The face of a benchtop curing unit, with a drawer below and a touch display above. Datum: midline, front face, underside of the base.
- Drawer front: 211 mm wide at its foot, sides leaning in 2.3°, 158.5 mm high, top corners of 23.5 mm radius. It moves straight out through the panel.
- Hood behind the panel: 270 mm wide at the foot, its sides leaning in 2° up to z = 19, then 4.5°.
- Base: M4 nuts at x = ±121, z = 10.
- Light chamber: its steel roof, at z = 180 and from y = 5 back, can take load.
- Display: glass 47 x 72 mm, to lie flush, on a board with holes at 100 x 58 mm. A control board of the same pattern goes behind it.
- The display is read and pressed by people seated or standing, with up to 30 N.
- Height: 288 mm at most, as the unit may be 300 mm high and stands on 12 mm feet.
- The hood's front edge needs a fixing near the top, and the panel must be earthed.

Drawer and display leave a frame with two legs and a head. It is one piece of 2 mm DC01 steel, laser cut, bent once and powder coated. The edges are brushed first, as they are open to the hand.

The opening clears the drawer front by 1.5 mm. Above it the sheet bends back 30° with a 30 mm outer radius, so the display faces both a seated and a standing user. The slope is 98 mm long and ends at z = 288. The glass has 0.3 mm of play round it.

The legs are only about 26 mm wide. A 30 N press pushes back with 26 N some 228 mm above the leg screws; with 35 mm⁴ in both legs the head would give by 14 mm. Two studs at x = ±88 therefore take links to the chamber's roof.

Standoffs, studs for the hood's fixing and the earth stud are all pressed in from the front, flush under a label.

The model, in FreeCAD:

```python
"""Front panel."""

import FreeCAD as App
import Part
from FreeCAD import Vector
from math import cos, radians, sin, tan

WIDTH, DEPTH = 270, 320
PLATE = 2  # sheet gauge
CLEAR = {3: 3.4, 4: 4.5}  # clearance holes
CLINCH = {3: 4.2, 4: 5.4}  # holes for self-clinching nuts and standoffs
LEAN = 4.5
EDGE_R = 30
SKIRT_H, SKIRT_LEAN = 19, 2
SCREW_Z = 10
KNEE_Z, KNEE_R, TILT, HEAD = 188, 30, 30, 98  # the head leans back above the knee
DOOR_HALF = 107
DOOR_H = 160
DOOR_R = 25
DOOR_LEAN = 2.3
LEG_SCREW_X = 121
PANEL_EARTH_AT = (75, 62)
SCREEN_W, SCREEN_H, SCREEN_UP = 45, 70, 40
GLASS_LAP, GLASS_PLAY = 1, 0.3  # the label is stuck over the glass's rim and seals the slot round it
LINK_X = 88
LINK_UP = 32
BRACKET_STUD_X = 30
BRACKET_STUD_UP = 85.5
CONTROL_PITCH = (100, 58)


def slope(angle):
    return tan(radians(angle))


def wall_half(z):
    return WIDTH / 2 - SKIRT_H * slope(SKIRT_LEAN) - (z - SKIRT_H) * slope(LEAN)


def knee(r, angle):
    """A point of the bend, as y and z."""
    return KNEE_R - r * cos(radians(angle)), KNEE_Z + r * sin(radians(angle))


SIDES = (-1, 1)
FACE = App.Placement(
    Vector(0, *knee(KNEE_R, TILT)), App.Rotation(Vector(1, 0, 0), 90 - TILT)
)
LEG_SCREWS = [(s * LEG_SCREW_X, SCREW_Z) for s in SIDES]
PANEL_STUDS = [(s * LINK_X, LINK_UP) for s in SIDES]
BRACKET_STUDS = [(s * BRACKET_STUD_X, BRACKET_STUD_UP) for s in SIDES]


def upright(points, depth):
    """A prism on an outline in x and z, reaching depth to the front and back."""
    corners = [Vector(x, -depth, z) for x, z in points]
    wire = Part.makePolygon(corners + corners[:1])
    return Part.Face(wire).extrude(Vector(0, 2 * depth, 0))


def arch(half, top, r, lean=0, foot=-1):
    """An upright outline with round shoulders."""
    low, high = half - foot * slope(lean), half - top * slope(lean)
    block = upright([(-low, foot), (low, foot), (high, top), (-high, top)], 2 * PLATE)
    shoulders = [
        e
        for e in block.Edges
        if e.BoundBox.ZMin > top - 1 and e.BoundBox.YLength > PLATE
    ]
    return block.makeFillet(r, shoulders)


def face_holes(points, diameter):
    """Drills through the leaning head."""
    normal = FACE.Rotation.multVec(Vector(0, 0, 1))
    return [
        Part.makeCylinder(
            diameter / 2, 4 * PLATE, FACE.multVec(Vector(x, y, -2 * PLATE)), normal
        )
        for x, y in points
    ]


top = FACE.multVec(Vector(0, HEAD, 0))
top_inside = FACE.multVec(Vector(0, HEAD, -PLATE))
crest = top.z + PLATE
side = [(WIDTH / 2, 0), (wall_half(SKIRT_H), SKIRT_H), (wall_half(crest), crest)]

outline = upright(side + [(-x, z) for x, z in side[::-1]], DEPTH)
door = arch(DOOR_HALF, DOOR_H, DOOR_R, DOOR_LEAN)

outer = [Vector(0, *knee(KNEE_R, a)) for a in (0, TILT / 2, TILT)]
inner = [Vector(0, *knee(KNEE_R - PLATE, a)) for a in (TILT, TILT / 2, 0)]
foot_outside, foot_inside = Vector(0, 0, 0), Vector(0, PLATE, 0)
profile = Part.Wire(
    [
        Part.LineSegment(foot_outside, outer[0]).toShape(),
        Part.Arc(*outer).toShape(),
        Part.LineSegment(outer[-1], top).toShape(),
        Part.LineSegment(top, top_inside).toShape(),
        Part.LineSegment(top_inside, inner[0]).toShape(),
        Part.Arc(*inner).toShape(),
        Part.LineSegment(inner[-1], foot_inside).toShape(),
        Part.LineSegment(foot_inside, foot_outside).toShape(),
    ]
)
panel = Part.Face(profile).extrude(Vector(2 * WIDTH, 0, 0))
panel.translate(Vector(-WIDTH, 0, 0))
panel = panel.common(outline).cut(door).removeSplitter()
panel = panel.makeFillet(
    EDGE_R,
    [
        e
        for e in panel.Edges
        if e.Length < 2 * PLATE and e.CenterOfMass.z > top.z - PLATE
    ],
)

rim = GLASS_LAP + GLASS_PLAY
screen_w, screen_h = SCREEN_W + 2 * rim, SCREEN_H + 2 * rim
screen = Part.makeBox(
    screen_w,
    screen_h,
    4 * PLATE,
    Vector(-screen_w / 2, SCREEN_UP - screen_h / 2, -2 * PLATE),
)
screen = screen.makeFillet(rim, [e for e in screen.Edges if e.BoundBox.ZLength > PLATE])
screen.Placement = FACE

leg_screws = [
    Part.makeCylinder(
        CLEAR[4] / 2, 4 * PLATE, Vector(x, -2 * PLATE, z), Vector(0, 1, 0)
    )
    for x, z in LEG_SCREWS
]
standoffs = face_holes(
    [
        (i * CONTROL_PITCH[0] / 2, SCREEN_UP + j * CONTROL_PITCH[1] / 2)
        for i in SIDES
        for j in SIDES
    ],
    CLINCH[3],
)
panel_studs = face_holes(PANEL_STUDS + [PANEL_EARTH_AT], 4)
bracket_studs = face_holes(BRACKET_STUDS, 3)

result = panel.cut(
    [screen] + leg_screws + standoffs + panel_studs + bracket_studs
).removeSplitter()
Part.show(result)
```
